At 20,000 rpm the glued magnets of a small motor try to fly off their core, and this part holds them. The magnets total 12.8 g, measure 15.4 mm across and run for 20 mm, with a 1.5 mm ring of the same diameter at each end. The stator's bore around them is 16.8 mm, and every tenth of a millimetre between magnet and stator costs torque. One goes in each of 1,000 motors a year.

I want the thinnest wall that is safe, in a metal that doesn't short the magnets' flux. Stainless 304 is close to non-magnetic and comes as thin drawn tube, so the part is just a sawn length.

The magnets press outward with about 370 N over the sleeve's inside, or 0.38 MPa. With a 0.2 mm wall that makes 0.38 × 7.8 / 0.2 = 15 MPa, and the sleeve's own spin adds about 2 MPa. That is far below the steel's yield, so handling limits the wall, not speed.

The tube is 16 mm outside, leaving a 0.4 mm air gap. Its 15.6 mm bore gives 0.1 mm a side for epoxy, which takes up the drawn tube's tolerance. At 23 mm long it covers both end rings as well.

The part in FreeCAD (millimetres):

```python
"""Rotor sleeve."""

import FreeCAD as App
import Part
from FreeCAD import Vector

MAGNET_L = 10
MAGNET_ROWS = 2
ROTOR_D = 16
SLEEVE_T = 0.2
RING_T = 1.5
SLEEVE_L = MAGNET_ROWS * MAGNET_L + 2 * RING_T

d = ROTOR_D
bore = ROTOR_D - 2 * SLEEVE_T
length = SLEEVE_L

piece = Part.makeCylinder(d / 2, length)
piece = piece.cut(Part.makeCylinder(bore / 2, length))

result = piece
Part.show(result)
```
